The string post of a guitar tuner stands up through the head and winds the string; 18,000 a year, six to a guitar. Heights are from the back of the head, upward.

The post turns in two 6 mm bores: the tuner housing from -4.2 to 0 mm, and a bushing from 7 to 16.8 mm. Between them it has a 9 mm hole to itself. A nylon washer, 6 x 8 x 0.5 mm, lies on the housing at 0 and must carry the post's downward load.

Below the housing a gear drives it. The gear is 4 mm thick, with its top at -4.5 mm and a 4 mm square hole with 1 mm corners; an M2 x 4 screw with a 6 mm head clamps it from below.

The string, 0.38 to 0.91 mm thick, arrives at 19.5 mm with up to 125 N and climbs as it winds. Its end must hold without a knot. Fingers touch the top.

The string pulls only 2.7 mm above the bushing, so bending there is 125 x 2.7 / 20 = 17 MPa. Free-cutting brass is ample and turns quickly; nickel plating keeps sweat off it.

The shaft is 5.92 mm, leaving room for plating in the 6 mm bores. An 8 mm foot, 1.5 mm thick, rests on the nylon washer inside the 9 mm hole. With the gear below, it traps the housing with 0.3 mm of end play.

Above the bushing the shaft narrows to a 4.6 mm waist, which keeps the turns together and the torque down. A 1.6 mm cross hole at 21.5 mm takes the string's end, and the turns lock it. The rounded top ends at 26 mm.

The lower end is milled to a 3.95 mm square, 3.8 mm long. That is 0.2 mm shorter than the gear, so the screw clamps the gear against the round shoulder.

The model, in CadQuery:

```python
"""Post."""

import cadquery as cq

POST_D = 5.92
POST_TOP = 26
WAIST_D = 4.6
WAIST = (17.5, 24)
EYE_D = 1.6
EYE_Z = 21.5
WORM_Z = -6.5
WHEEL_T = 4
SQUARE = 4
SQUARE_R = 1
WHEEL_Z = WORM_Z + WHEEL_T / 2
POST_END = WHEEL_Z - WHEEL_T + 0.2
FOOT_D = 8
FOOT_T = 1.5
SHIM_T = 0.5
PLAY = 0.05
POST_THREAD = 2
POST_PITCH = 0.4
POST_TAP = 4.8
POST_DRILL = 6


def post_profile():
    r, foot = POST_D / 2, SHIM_T
    return [(0, WHEEL_Z), (r, WHEEL_Z), (r, foot), (FOOT_D / 2, foot), (FOOT_D / 2, foot + FOOT_T), (r, foot + FOOT_T), (r, WAIST[0]),
            (WAIST_D / 2, WAIST[0] + 1.8), (WAIST_D / 2, WAIST[1] - 1.8), (r, WAIST[1]), (r, POST_TOP), (0, POST_TOP)]


# turned body, with the waist and the top rounded
post = (
    cq.Workplane("XZ")
    .polyline(post_profile())
    .close()
    .revolve(360, (0, 0, 0), (0, 1, 0))
)
post = post.edges(cq.selectors.RadiusNthSelector(0)).fillet(2)
post = post.faces(">Z").edges("%CIRCLE").fillet(1)

# square for the wheel
square = (
    cq.Workplane("XY", origin=(0, 0, POST_END))
    .box(SQUARE - PLAY, SQUARE - PLAY, WHEEL_Z - POST_END, centered=(True, True, False))
    .edges("|Z")
    .fillet(SQUARE_R)
)
post = post.union(square)

# threaded hole in the end
end = cq.Workplane("XY", origin=(0, 0, POST_END))
post = post.cut(end.circle(POST_THREAD / 2).extrude(POST_TAP))
post = post.cut(end.circle((POST_THREAD - POST_PITCH) / 2).extrude(POST_DRILL))

# eye through the waist
eye = cq.Workplane("XZ", origin=(0, 0, EYE_Z)).circle(EYE_D / 2).extrude(POST_D, both=True)
post = post.cut(eye)

result = post
```
